A mower's deck is raised by two cranks on a common axis, each pushed by its own electric actuator. They must turn as one, even if one actuator lags or fails, or the deck will hang crooked. Design the bar that joins them. It fits between the cranks' flat inner faces, 456 mm apart, and with the deck raised its centre lies 47 mm above the pivot axis and 15 mm ahead of it. In the worst case one actuator's full 1,500 N, at a lever of 104 mm, passes through the bar as 156 N·m of twist. The deck hangs on crank arms 150 mm long, and the two sides should stay within 3 mm. The mower works outdoors; 500 bars a year.

The load is twist, so a closed section is needed. An open channel of the same weight would wind up far more. I take rectangular tube, 50 × 25 × 2 in S235, set with its 50 mm side upright, sawn to 456 mm and welded all round to both cranks.

The middle line of its wall encloses 48 × 23 = 1,104 mm². With 156 N·m the shear stress is 156,000 / (2 × 1,104 × 2) = 35 MPa. Stiffness matters more: the bar twists about 0.013 rad over its length, which is 1.9 mm at the end of a 150 mm arm. That keeps the deck within its 3 mm.

Since both ends are welded shut, a 4 mm hole in the middle of the underside lets hot air out during welding. Facing down, it collects no rain.

The model, in FreeCAD:

```python
"""Cross bar, as it stands with the deck raised. The origin is the bar's centre, not the pivot axis; x runs from crank to crank, z up."""

import FreeCAD as App
import Part
from FreeCAD import Vector

VENT = 4  # hole in the underside of a tube that is welded shut
CRANK_X = 228
CROSS_BAR = (25, 50, 2, 4)
Z = Vector(0, 0, 1)


def rounded_bar(width, height, radius, length):
    """A solid bar along x, centred on the origin, with its long edges rounded."""
    box = Part.makeBox(length, width, height, Vector(-length / 2, -width / 2, -height / 2))
    long_edges = [e for e in box.Edges if abs(e.CenterOfMass.x) < 0.001]
    return box.makeFillet(radius, long_edges)


def box_tube(width, height, wall, radius, length):
    """A length of rectangular tube along x, width along y."""
    outer = rounded_bar(width, height, radius, length)
    inner = rounded_bar(width - 2 * wall, height - 2 * wall, radius - wall, length)
    return outer.cut(inner)


bar = box_tube(*CROSS_BAR, 2 * CRANK_X)
vent = Part.makeCylinder(VENT / 2, 2 * CROSS_BAR[2], Vector(0, 0, -CROSS_BAR[1] / 2), Z)

result = bar.cut(vent)
Part.show(result)
```
